Design a tyre for an indoor robot that carries 100 kg at up to 1 m/s. The wheel rolls on a diameter of 171 mm.

Measure from the tyre's middle plane, inboard negative. The rim's seat is 132 mm in diameter from −17.5 to 0 and 124 mm from 0 to +17.5. Beyond both ends stand 135 mm flanges; the inboard one is screwed on after the tyre. Ten round flutes of 6.35 mm diameter, centred on a 134.4 mm circle, run from −17.5 to +0.5. The robot's side plate is 29.5 mm inboard of the middle plane.

A tyre carries 400 N at rest and 1.2 kN in a shock, takes 280 N sideways and passes 14 N m. It should soften floor joints and grip smooth, sometimes damp floors. We need 1,000 a year.

Natural rubber is resilient and grips well, and as a solid tyre it can't go flat. It is compression moulded. Side plates form the bore and holes, and four segments that draw out radially form the tread.

The bore is 2.8 mm smaller than the rim on both seats, so the tyre grips by about 2 % of stretch. Its outboard half fills the deeper seat, which locks it sideways. Ten ribs lie in the flutes: 14 N m at radius 66 is only 21 N on each. They taper slightly toward the inboard end, where the mould's core leaves.

At 45 mm wide, the tyre stays 7 mm from the side plate. Thirty-six 5.5 mm holes run through it on a 148 mm circle and let the thick section give under load, with 7.4 mm of rubber between them.

The tread has 48 S-shaped grooves, 1.4 mm deep at the middle. Their flanks lean 27°, which helps the segments to part from the rubber.

CAD program (build123d, mm):

```python
"""Tyre."""

import functools
import math
from build123d import *

WHEEL_D, TRACK = 171, 419
HALF_W = 180
TYRE_W, TYRE_MID = 45, TRACK / 2 - HALF_W
CROWN_HALF, CROWN_DROP, SIDEWALL_R, TYRE_MOUTH_R = 15, 1.8, 78, 69
TREAD_PITCHES, TREAD_DEPTH, GROOVE_W, GROOVE_RISE, GROOVE_DRAFT = 48, 1.1, 0.5, 2.4, 27
TREAD_FLOOR, GROOVE_FLARE = WHEEL_D / 2 - TREAD_DEPTH, GROOVE_RISE * math.tan(math.radians(GROOVE_DRAFT))
GROOVE_LINE = ((6.5, -0.4, 0.3), (12.5, 0.8, 1.2), (18, 2.8, 2.9), (22.6, 5.3, 6.3))  # across and along from the middle of the tread, and how far it has fallen there
NOTCH_W, NOTCH_L, DOT_GAP = 1.2, 2.8, 3.2
CUSHION_HOLES, CUSHION_R, CUSHION_D = 36, 74, 5.5
SEAT_R = 66
LIP_R = 67.5
RIM_Z = 12
LIP_Z = 47
TYRE_GRIP = 1.4  # the bead is stretched this much over its seat
BEAD_WELL_R = 62  # the outer half of the bead drops into a well, whose two walls take the side load
KEYS = 10
KEY_D = 6.35
KEY_R = 67.2
LOW = (Align.CENTER, Align.CENTER, Align.MIN)
CUT = Mode.SUBTRACT


def outline(points, plane=Plane.XZ):
    """A sketch of straight lines; on its own plane it is a half section (r, z) to revolve."""
    with BuildSketch(plane) as sketch:
        with BuildLine():
            Polyline(*points, close=True)
        make_face()
    return sketch.sketch


def tyre_section():
    """The tyre's half section from the axis out to the tread."""
    top, half = WHEEL_D / 2, TYRE_W / 2
    with BuildSketch(Plane.XZ) as sketch:
        with BuildLine():
            crown = ThreePointArc((top - CROWN_DROP, -CROWN_HALF), (top, 0), (top - CROWN_DROP, CROWN_HALF))
            for end, side in ((0, -1), (1, 1)):
                TangentArc(crown @ end, (SIDEWALL_R, side * half), tangent=side * (crown % end))
            Polyline((SIDEWALL_R, -half), (0, -half), (0, half), (SIDEWALL_R, half))
        make_face()
    return sketch.sketch


def tyre_bore():
    bead, well, half = SEAT_R - TYRE_GRIP, BEAD_WELL_R - TYRE_GRIP, TYRE_W / 2
    low, high = RIM_Z - TYRE_MID, LIP_Z - TYRE_MID
    return [(0, -half), (TYRE_MOUTH_R, -half), (LIP_R + 0.2, low), (bead, low), (bead, 0), (well, 0), (well, high), (LIP_R + 0.2, high), (TYRE_MOUTH_R, half), (0, half)]


def groove(line):
    """A groove with drafted flanks along (across, along, drop) points; it lies on +x."""
    foot, mouth = GROOVE_W / 2, GROOVE_W / 2 + GROOVE_FLARE
    with BuildPart() as part:
        loft([outline([(r, a - foot), (r + GROOVE_RISE, a - mouth), (r + GROOVE_RISE, a + mouth), (r, a + foot)], Plane.XY.offset(w)) for w, a, drop in line for r in [TREAD_FLOOR - drop]], ruled=True)
    return part.part


def notch(across, along, drop, length):
    with BuildPart() as part:
        for rise, more in ((0, 0), (GROOVE_RISE, 2 * GROOVE_FLARE)):
            with BuildSketch(Plane.YZ.offset(TREAD_FLOOR + 0.2 - drop + rise)):
                with Locations((along, across)):
                    Rectangle(length + more, NOTCH_W)
        loft()
    return part.part


@functools.cache
def tread_cuts():
    """One S-shaped groove with its notches and shoulder sipes, round the tyre."""
    half_pitch = math.pi * SIDEWALL_R / TREAD_PITCHES
    with BuildPart() as pitch:
        add(groove([(-w, -a, drop) for w, a, drop in GROOVE_LINE[::-1]] + list(GROOVE_LINE)))
        for side in (1, -1):
            add(groove([(side * w, side * (a - half_pitch), drop) for w, a, drop in GROOVE_LINE[2:]]))
            for w, a, drop in GROOVE_LINE[:2]:
                add(notch(side * (w + NOTCH_W / 2 + 0.1), side * a - NOTCH_L / 2, drop, NOTCH_L - 1))
                add(notch(side * (w + NOTCH_W / 2 + 0.1), side * a + DOT_GAP, drop, 0.8))
    return [Rot(0, 0, (k + 0.3) * 360 / TREAD_PITCHES) * s for k in range(TREAD_PITCHES) for s in pitch.solids()]


@functools.cache
def make_tyre():
    """Origin in the middle of the tread's width."""
    with BuildPart() as part:
        revolve(tyre_section(), Axis.Z)
        revolve(outline(tyre_bore()), Axis.Z, mode=CUT)
        with Locations((0, 0, RIM_Z - TYRE_MID)):
            with PolarLocations(KEY_R - TYRE_GRIP, KEYS):
                Cone(KEY_D / 2 - 0.3, KEY_D / 2, TYRE_MID - RIM_Z, align=LOW)
        with PolarLocations(CUSHION_R, CUSHION_HOLES, 5):
            Cylinder(CUSHION_D / 2, TYRE_W, mode=CUT)
        add(tread_cuts(), mode=CUT, clean=False)
    return part.part


result = make_tyre()
```
